The operator closes a bench press by pulling this handle forward and opens it by pushing it back, some hundred times a day. It sits on top of a steel lever.

Datum: the centre of the handle's foot, with the lever's line as its axis. A threaded steel insert, 19 mm in diameter, reaches 27 mm up into the foot along that axis. The hand applies up to 80 N, square to the lever, about 115 mm above the foot.

All four fingers of a large hand must go through or round the grip, with no sharp edge where they close. A second lever with the same handle runs 166 mm to the side, and a hand must pass between the two. The room is warm, but the handle stays clear of the heaters. We need 2,000 a year.

A closed loop can be pulled and pushed with the same grip, so I choose a spade shape. It is injection moulded in PA6-GF30 directly over the insert, which saves a joint.

The loop is 120 mm wide, which leaves 46 mm to the neighbouring handle. Its opening is 90 mm wide, and the top bar has scallops at 23 mm pitch for four fingers. The bar's edges have a 7 mm radius in front and 1 mm behind.

At 20 mm thick, a solid loop would sink and cool slowly. It is therefore cored from one face, with a 3.2 mm front and side walls that thin to 1.6 mm under the front's rounded edges and to 2.9 mm at the back. Ribs 2 mm thick cross the pockets. The pockets have 0.6° of draft and open one way, so the cores pull straight. The loop's sides behind the middle have the same draft.

The need for no sharp edge sets the shape of the back. A 7 mm radius there would cut through the 3 mm side walls and leave a bare edge of about 55°, just where the fingers pull. The back's outer edges and the pockets' mouths therefore have a 1 mm radius each, which makes a rounded rim 2.9 mm wide. The ribs end 2 mm inside this rim, and their back edges have a 0.5 mm radius.

The neck is round, 27 mm in diameter, but for two low ridges behind, where the loop's back corners run into it. It stays solid around the insert up to 32 mm. That puts 4 mm of plastic round the steel, except at the foot's rounded edge and at the neck's shoulder, where 3.2 mm is left.

A hollow that ran down into the round neck would end behind in an edge of about 40°. The neck therefore slopes into the loop's flat faces by 31 mm, and the pockets begin above it, at 32.5 mm. The 5.5 mm of plastic between them and the insert is the thickest spot. Where the pockets begin, the hand's 80 N bends the loop with 80 × 82.5 = 6,600 N·mm, which puts about 13 MPa in the rims; damp PA6-GF30 breaks at about 100 MPa.

CAD program (CadQuery, mm):

```python
"""Handle. Flat in x, y with the neck along y; moulded over its insert."""

import math

import cadquery as cq

INSERT_D = 19
INSERT_L = 27
GRIP_W, GRIP_TOP, GRIP_T, GRIP_EDGE, GRIP_BAR, NECK_D = 120, 126, 20, 7, 15, 27
GRIP_HIP, GRIP_NECK, GRIP_VEE, FINGER_PITCH, FINGER_LOW, FINGER_HIGH = 65, 41, 53, 23, 100.5, 107
GRIP_WALL, GRIP_RIB = 3.2, 2  # cored from behind
BACK_EDGE, RIB_EDGE = 1, 0.5  # a larger radius would cut through the side walls
RIB_DEPTH = GRIP_T - GRIP_WALL - 2  # the ribs end inside the rounded rim
HOLLOW_FROM = 32.5  # the neck has run into the flat back below this
DRAFT = math.tan(math.radians(0.6))
SPREAD = NECK_D * DRAFT  # draft of the cores over their depth


def rounded(corners):
    """A closed wire from corners (x, y, radius)."""
    wire = cq.Wire.makePolygon([cq.Vector(x, y) for x, y, _ in corners], close=True)
    for x, y, r in corners:
        if r:
            corner = min(wire.Vertices(), key=lambda v: (v.Center() - cq.Vector(x, y)).Length)
            wire = wire.fillet2D(r, [corner])
    return wire


def symmetric(half):
    return half + [(-x, y, r) for x, y, r in reversed(half) if x]


def grip_outline():
    """The outer wire and the wire of the finger opening."""
    w, inner = GRIP_W / 2, GRIP_W / 2 - GRIP_BAR
    rise = (GRIP_HIP - GRIP_NECK) / (w - NECK_D / 2)
    loop = rounded(symmetric([(NECK_D / 2 - 5, 10, 0), (NECK_D / 2 - 0.5, GRIP_NECK, 20), (w, GRIP_HIP, 18), (w, GRIP_TOP, 18)]))
    opening = rounded(symmetric([(0, GRIP_VEE, 2), (inner, GRIP_VEE + inner * rise, 8), (inner, 2 * FINGER_HIGH - FINGER_LOW, 11), (FINGER_PITCH, FINGER_LOW, 9),
                                 (FINGER_PITCH / 2, FINGER_HIGH, 9), (0, FINGER_LOW, 9)]))
    return loop, opening


def drafted(front, back, z, depth=NECK_D):
    """A solid from the front wire at height z to the back wire, lower by depth."""
    return cq.Workplane(
        obj=cq.Solid.makeLoft([front.moved(cq.Location((0, 0, z))), back.moved(cq.Location((0, 0, z - depth)))])
    )


def rib(x, y, width, height, depth=NECK_D):
    """A rib centred on (x, y), thinner towards the back."""
    return (
        cq.Workplane("XY", origin=(x, y, GRIP_T / 2 - GRIP_WALL))
        .rect(width, height)
        .workplane(offset=-depth)
        .rect(width - 2 * depth * DRAFT, height - 2 * depth * DRAFT)
        .loft()
    )


def grip_pockets():
    loop, opening = grip_outline()
    top = GRIP_T / 2 - GRIP_WALL
    pockets = drafted(loop.offset2D(-GRIP_WALL)[0], loop.offset2D(SPREAD - GRIP_WALL)[0], top)
    pockets = pockets.cut(drafted(opening.offset2D(GRIP_WALL)[0], opening.offset2D(GRIP_WALL - SPREAD)[0], top))
    pockets = pockets.cut(rib(0, 0, GRIP_W, 2 * HOLLOW_FROM))
    pockets = pockets.faces("<Y").edges("<X or >X").fillet(2)  # the corners above the neck
    for x in (-FINGER_PITCH, 0, FINGER_PITCH):
        upright = rib(x, GRIP_TOP, GRIP_RIB, GRIP_TOP - GRIP_HIP, RIB_DEPTH)
        pockets = pockets.cut(upright.faces("<Z").edges("<X or >X").fillet(RIB_EDGE))
    for y in (FINGER_LOW, GRIP_HIP + 12):
        level = rib(0, y, GRIP_W, GRIP_RIB, RIB_DEPTH)
        pockets = pockets.cut(level.faces("<Z").edges("<Y or >Y").fillet(RIB_EDGE))
    return pockets


loop, opening = grip_outline()
half = GRIP_T / 2
back = drafted(loop, loop.offset2D(-half * DRAFT)[0], 0, half)
back = back.cut(drafted(opening, opening.offset2D(half * DRAFT)[0], 0, half))
grip = (
    cq.Workplane("XY")
    .placeSketch(cq.Sketch().face(loop).face(opening, mode="s"))
    .extrude(half)
    .faces(">Z")
    .edges("not <Y")
    .fillet(GRIP_EDGE)
    .union(back)
    .cut(grip_pockets())
    .faces("<Z")  # the rims: outer edges and pockets' mouths
    .edges("not <Y")
    .fillet(BACK_EDGE)
)

neck = (
    cq.Workplane("XY")
    .placeSketch(cq.Sketch().face(rounded([(0, 0, 0), (NECK_D / 2, 0, 3.5), (NECK_D / 2, INSERT_L + 0.5, 6), (GRIP_T / 2 - 1, INSERT_L + 5, 0), (0, INSERT_L + 5, 0)])))
    .revolve(360, (0, 0, 0), (0, 1, 0))
)

insert = cq.Workplane("XZ").circle(INSERT_D / 2).extrude(-INSERT_L)

result = grip.union(neck).cut(insert)
```
